Carries a reflective code disc on the rear end of a motor shaft, facing a fixed optical reader.

- Shaft end: 7.98 mm diameter, 8.5 mm long, with a flat 3.5 mm from the axis over the last 5 mm.
- Disc: 30 mm outside, 12 mm bore, 0.5 mm thick, with 1,000 lines at 12.71 mm radius. It must run true; a line pitch is only 0.08 mm.
- The disc's face is set 0.75 mm from the reader at assembly with a feeler gauge, then locked from the side with a hand tool. The reader begins 10.7 mm from the axis.
- The board behind the reader lies 1.8 mm from the disc's face, on the motor's side of the disc, and nominally 7.4 mm from the shaft's tip.
- Speed up to 1,800 rpm, temperature up to 105 °C.
- 20,000 a year.

Runout decides this part, so it is turned from 6061 bar with the bore, the disc's pilot and its seat cut in one chucking. The 8 mm bore slides on the shaft with 0.02 mm of play, free enough to set against a gauge. The 11.96 mm pilot centres the disc within 0.02 mm. Together the disc can sit 0.03 mm off centre, an angle error of 0.14°, which I accept for a slide-on fit.

The pilot is 1 mm long, twice the disc's thickness, and still ends 1.3 mm short of the board. Behind the disc the 16 mm body leaves a 2 mm wide shoulder to bond it to.

An M3 thread crosses one wall of the 5 mm long body, at mid-length. The wall is 4 mm thick, so a 4 mm set screw bearing on the flat stays 0.5 mm below the surface. The flat is longer than the screw's point, so the hub can move to its setting.

The part in FreeCAD (millimetres):

```python
"""Disc hub. Origin on the axis, at the body's free end; the pilot points up, toward the reader and the motor."""

import FreeCAD as App
import Part
from FreeCAD import Vector

M3 = 3
HUB_PILOT_D = 12
HUB_PILOT_L = 1
HUB_D = 16
HUB_BORE = 8
HUB_L = 6
SET_SCREW_Z, DISC_PLAY = (HUB_L - HUB_PILOT_L) / 2, 0.04


def revolved(profile):
    """A solid of revolution about z through points (r, z)."""
    points = [Vector(r, 0, z) for r, z in profile]
    face = Part.Face(Part.makePolygon(points + points[:1]))
    return face.revolve(Vector(0, 0, 0), Vector(0, 0, 1), 360)


SHOULDER_CHAMFER = 0.3

body, bore, pilot, c = HUB_L - HUB_PILOT_L, HUB_BORE / 2, (HUB_PILOT_D - DISC_PLAY) / 2, SHOULDER_CHAMFER
hub = revolved([(bore, 0), (HUB_D / 2 - c, 0), (HUB_D / 2, c), (HUB_D / 2, body), (pilot, body), (pilot, HUB_L - c), (pilot - c, HUB_L), (bore + c, HUB_L), (bore, HUB_L - c)])
hub = hub.cut(Part.makeCylinder(M3 / 2, HUB_D, Vector(0, 0, SET_SCREW_Z), Vector(-1, 0, 0)))

result = hub
Part.show(result)
```
